Where the front cross member of a tracked chassis meets the side beam, it butts against a side plate only 5 mm thick. A spring fills the beam at that point, so no wall can be put behind the joint; this part must strengthen it from outside. Taking the tube's centre as datum, the tube is 70 mm square with 8 mm corners, the beam's floor begins 55.5 mm below and its hood 75.5 mm above. Half the payload on this cross member puts 6.1 kN on each end, reacted at the track's middle 70 mm further out, so the joint carries 0.43 kN m. Everything is welded and painted. Make 300 a year.

The moment pushes the tube's upper edge into the side plate and pulls its lower edge away. Spread between floor and hood, 131 mm apart, it gives 3.3 kN at each. That bends the plate with about 133 N m at the tube's top edge. Over a 160 mm strip, 5 mm of plate would see about 200 MPa.

I add 6 mm of S355, laser-cut to 160 x 131 mm so that it spans from floor to hood. With both plates sharing the bending, the stress falls to about 88 MPa.

The window is 82 mm square, which leaves 6 mm all round the tube. One weld fills this gap and ties tube, doubler and side plate together. The outer corners have a 20 mm radius, so that the stiffness doesn't end at a sharp point.

The model, in build123d:

```python
"""Doubler. It spans from floor to hood. The weld that fills its window ties it to the side plate and the first cross member."""

from build123d import *

IDLER_Z = 345
DECK_Z = 370
CROSS = 70
CROSS_R = 8
BLOCK_H = 80
PLATE_T = 6
GUIDE_H = 25
GUIDE_GAP = BLOCK_H + 1
SIDE_LOW = IDLER_Z - GUIDE_GAP / 2 - GUIDE_H
HOOD_Z = IDLER_Z + GUIDE_GAP / 2 + GUIDE_H
DOUBLER_L = 160

with BuildPart() as plate:
    with BuildSketch():
        with Locations((0, IDLER_Z - DECK_Z + CROSS / 2)):
            RectangleRounded(DOUBLER_L, HOOD_Z - SIDE_LOW, 20)
        RectangleRounded(CROSS + 2 * PLATE_T, CROSS + 2 * PLATE_T, CROSS_R + PLATE_T, mode=Mode.SUBTRACT)
    extrude(amount=PLATE_T)

result = plate.part
```
